A quadcopter of 1.8 kg stands on a leg under each motor; this is the leg for the low rear arms. Datum: the underside of the motor pod's floor, on the motor's axis.

- The pod offers a round recess, 24.8 mm wide and 3 mm deep, and two clearance holes 9.5 mm to each side of the arm's line. Their M3 threads are in the motor's base, above the pod's 2 mm floor.
- Two M3 button heads of the motor, 5.7 mm wide and 1.65 high, stand out of the floor on the arm's line, 8 mm from the axis.
- The motor's shaft, 4 mm thick, turns on the axis and ends 0.7 mm below the floor.
- The ground is 27 mm below the datum. A rubber pad, 8 mm wide and 2 mm thick, is bonded underneath.
- One leg may touch down first and take the whole weight, 18 N.
- Rain runs through the open motor into the leg and must not stay there.
- Needed: 300 a year, as light as is sensible.

Rain, a light stem and clearance for screw heads ask for a hollow piece with a shaped flange. I print it in PA12 by laser sintering, which makes the hollow without a core or a mould.

A 24.4 mm flange, 3 mm thick, drops into the pod's recess and takes the two M3 screws. A slot 6.2 mm wide runs across it over both motor screws, so their heads do not hold the leg off its seat. The hollow is open at the top, 10 x 9 mm, and clears the turning shaft.

The stem tapers from 13 x 12 mm to 9.5 x 9 mm, just enough for the 8 mm pad. Its wall is 1.4 mm at the foot and 1.7 mm at the top. Near the foot some 35 mm² remain beside the drain, so 18 N press with 0.5 MPa.

The hollow ends on a 2 mm sole. A drain 3 mm wide and 6 mm high opens exactly at that level, so no water stands above the sole.

The part in CadQuery (millimetres):

```python
"""Rear leg. The origin is on the motor's axis at the height of the arm tube's axis, 5 mm above the underside of the pod's floor; x runs along the arm, away from its hinge."""

import cadquery as cq

REAR_Z = 32
CLEAR = {1.6: 1.8, 2: 2.3, 2.5: 2.8, 3: 3.4}
POD_BORE = 24.8
POD_FLOOR = -5
LEG_FLANGE, LEG_WALL, FOOT_H = 3, 1.3, 2
LEG_DRAIN = (3, 6)  # width and height of a slot at the lowest point of each leg's hollow, on its aft side
REAR_LEG = ((13, 12, 5), (9.5, 9, 4))
MOTOR_CROSS = (16, 19)  # the usual M3 motor pattern

LEG_SCREWS = [(0, MOTOR_CROSS[1] / 2), (0, -MOTOR_CROSS[1] / 2)]

top, foot, sole = POD_FLOOR - LEG_FLANGE, FOOT_H - REAR_Z, 2
sump = foot + sole


def section(z, k, inset=0):
    length, width, radius = REAR_LEG[k]
    sketch = cq.Sketch().rect(length - 2 * inset, width - 2 * inset).vertices().fillet(radius - inset)
    return sketch.reset().moved(cq.Location(cq.Vector(0, 0, z)))


leg = cq.Workplane("XY").placeSketch(section(top, 0), section(foot, 1)).loft()
hollow = (
    cq.Workplane("XY")
    .placeSketch(section(POD_FLOOR, 0, LEG_WALL + 0.2), section(sump, 1, LEG_WALL))
    .loft()
)
drain = (
    cq.Workplane("YZ", origin=(0, 0, sump + LEG_DRAIN[1] / 2))
    .rect(*LEG_DRAIN)
    .extrude(REAR_LEG[0][0])
    .edges("|X")
    .fillet(1)
)

result = (
    cq.Workplane("XY", origin=(0, 0, top))
    .circle((POD_BORE - 0.4) / 2)
    .extrude(LEG_FLANGE)
    .union(leg)
    .cut(hollow)
    .faces(">Z")
    .workplane(origin=(0, 0, 0))
    .pushPoints(LEG_SCREWS)
    .circle(CLEAR[3] / 2)
    .cutBlind(-LEG_FLANGE)
    .faces(">Z")
    .workplane(origin=(0, 0, 0))
    .slot2D(MOTOR_CROSS[0] + 6.2, 6.2)
    .cutBlind(-LEG_FLANGE)
    .cut(drain)
)
```
